A robot's wheel turns on a hub motor, and this part joins tyre, magnets and outer bearing. Positions count from the tyre's mid-plane, outboard positive.

The tyre needs a 170 mm seat about 46 mm wide. The magnet ring is 153.95 mm across, 26 wide and central. The windings inside it reach +17. A 25 × 47 × 12 bearing sits from +23 to +35, where the fixed axle ends. A motor cover with a 153.95 mm spigot closes the inboard side at −23, with an O-ring in the spigot that seals on the bore round it from −21 to −19, and a bead ring with a 150.4 mm bore lies on the outboard side at +23. Each has six 4.5 mm holes on a 162 mm circle. A wheel cap with a 58.2 mm bore fits at +46, with three M3 screws on a 42 mm circle.

One wheel can carry 344 N and 18 N m, in rain and mud. 480 a year.

Everything here is round and has to run true to one bearing, so the part is turned from 6061-T6. A casting would save chips, but its magnet bore, bearing seat and sealing face would need the same turning, with a risk of pores.

It is a bell. The barrel runs from 154 to 170 mm, and its 8 mm wall has room for M4 threads on the 162 mm circle, 10 mm deep from both faces. The magnet ring slides in to a shoulder at +13. A 5 mm web closes the outboard side at +23, which leaves 6 mm to the windings.

The bearing is pressed into a 46.98 mm seat, because its outer ring turns under the load. On 47 mm, aluminium outgrows steel by about 0.0005 mm per °C, so a hub 40 °C warmer has lost the 0.02 mm of interference. The ring therefore also gets retaining compound. Behind it the boss is closed, so water has no way in along the axle from outboard. A 150 mm step centres the bead ring, and the 58 mm boss centres the cap. Black anodising protects it, masked at the fits.

The part in FreeCAD (millimetres):

```python
"""Rim."""

import math
import FreeCAD as App
import Part
from FreeCAD import Vector

BIG_SEAT_D = 46.98
BEAD_RING_Z = 23
RIM = [(0, 46), (58, 46, 0.5), (58, 28), (150, 28, 0.5), (150, BEAD_RING_Z), (170, BEAD_RING_Z, 1.5), (170, -23, 1), (154, -23, 1), (154, 13), (150, 13), (150, 15), (140, 23),
       (BIG_SEAT_D, 23, 0.5), (BIG_SEAT_D, 35), (41, 35), (41, 36.5), (0, 36.5)]
COVER_PCD, COVER_SCREWS, CAP_PCD = 162, 6, 42
PITCH = {2.5: 0.45, 3: 0.5, 4: 0.7, 5: 0.8, 6: 1, 8: 1.25}
UP = Vector(0, 0, 1)
DOWN = Vector(0, 0, -1)


def polar(r, degrees):
    return r * math.cos(math.radians(degrees)), r * math.sin(math.radians(degrees))


def pcd(d, count, start=0):
    return [polar(d / 2, start + 360 * k / count) for k in range(count)]


def on_z(points, z):
    return [Vector(x, y, z) for x, y in points]


def chamfered(profile):
    """A turned outline as (diameter, height) corners, with its chamfers."""
    points = []
    for before, (d, z, *size), after in zip(profile[-1:] + profile, profile, profile[1:] + profile[:1]):
        for other in (before, after) if size else ():
            share = size[0] / math.hypot((other[0] - d) / 2, other[1] - z)
            points.append((d + (other[0] - d) * share, z + (other[1] - z) * share))
        points += [] if size else [(d, z)]
    return points


def turned(profile):
    points = [Vector(d / 2, 0, z) for d, z in chamfered(profile)]
    face = Part.Face(Part.makePolygon(points + points[:1]))
    return face.revolve(Vector(0, 0, 0), Vector(0, 0, 1), 360)


def holes(shape, spots, way, d, depth):
    return shape.cut([Part.makeCylinder(d / 2, depth, spot, way) for spot in spots])


def drilled_depth(m, depth):
    return depth + 2 * PITCH[m]


def tapped(shape, spots, way, m, depth):
    """Blind threads, drilled two pitches deeper."""
    shape = holes(shape, spots, way, m, depth)
    return holes(shape, spots, way, m - PITCH[m], drilled_depth(m, depth))


CAP_SCREWS = pcd(CAP_PCD, 3, 60)

rim = turned(RIM)
rim = tapped(rim, on_z(pcd(COVER_PCD, COVER_SCREWS), -23), UP, 4, 10)
rim = tapped(rim, on_z(pcd(COVER_PCD, COVER_SCREWS), BEAD_RING_Z), DOWN, 4, 10)
rim = tapped(rim, on_z(CAP_SCREWS, 46), DOWN, 3, 7)

result = rim
Part.show(result)
```
